To test a circuit breaker without a fault, the user's screwdriver presses a button in its front, which pushes a pad on the trip bar. Design the button. Depths are from a step in the cover's well, in mm.

- Well: 5.7 × 6.7 at the front, 5.5 × 6.5 at the step. The cover's front is 9.1 ahead of the step.
- Behind the step: a 4.3 bore, 3.1 deep, then a wall 1.4 thick with a 2.9 hole.
- A return spring, 3.8 outside and 3.2 inside, stands on that wall. It is 9.3 long at rest (0.7 N) and 3.1 fully pressed (2.6 N).
- Pad: 9.1 behind the step, untouched at rest. It must go back 4.7 to trip, and it tilts as it goes.
- The button goes in from the front and must not be pushed out by its spring.
- A push of 40 N must not harm anything.
- It is touched by hand, with live parts behind: insulating, well closed at rest.
- −30 to 70 °C; 100,000 a year.

The button is one acetal moulding: a head that fills the well and a 2.6 mm stem that reaches the pad. Acetal insulates and slides easily in the cover.

The head, 5.2 × 6.2 mm, leaves a gap of 0.25 mm round it at the front. It travels 6.2 mm and then lands on the step, so a hard push goes into the cover and not the trip bar: 40 N / 17.4 mm² = 2.3 MPa.

From the head's underside the stem is 15 mm long. That leaves 0.3 mm to the pad at rest and pushes it 5.9 mm at full travel, 1.2 mm more than tripping needs. The tip is rounded because it slides on the tilting pad.

The spring sits round the stem and presses on the head. A groove, 1.9 mm in diameter and 0.55 mm wide, takes a standard 0.5 mm retaining clip behind the wall. The mould parts through the stem's axis, so the groove needs no slide.

CAD program (build123d, mm):

```python
"""Test button. Z runs along the stem toward the front; the step in the cover's well is at z = 70.3."""

from build123d import *

CROWN = 79.5
BUTTON_W = 5.2
BUTTON_H = 6.2
BUTTON_TIP = 61.5
BUTTON_HEAD = 76.5
WELL = (65.8, 67.2)


def span(size, middle=0):
    return middle - size / 2, middle + size / 2


def oblong(a, b, *radius):
    return [(a[0], b[0], *radius), (a[1], b[0], *radius), (a[1], b[1], *radius), (a[0], b[1], *radius)]


def level(z):
    return Plane.XY.offset(z)


def outline(plane, points):
    with BuildSketch(plane) as sketch:
        Polygon(*[tuple(p)[:2] for p in points], align=None)
        for a, b, radius in (p for p in points if len(p) == 3):
            fillet(sketch.vertices().sort_by_distance((a, b, 0))[0], radius)
    return sketch.sketch


def turned(profile):
    revolve(outline(Plane.XZ, profile), Axis.Z)


with BuildPart() as button:
    turned([(0, BUTTON_TIP), (1.3, BUTTON_TIP, 1.2), (1.3, WELL[0] - 0.55), (0.95, WELL[0] - 0.55), (0.95, WELL[0]),
            (1.3, WELL[0]), (1.3, BUTTON_HEAD), (0, BUTTON_HEAD)])
    extrude(outline(level(BUTTON_HEAD), oblong(span(BUTTON_W), span(BUTTON_H), 0.6)), CROWN + 0.3 - BUTTON_HEAD)

result = button.part
```
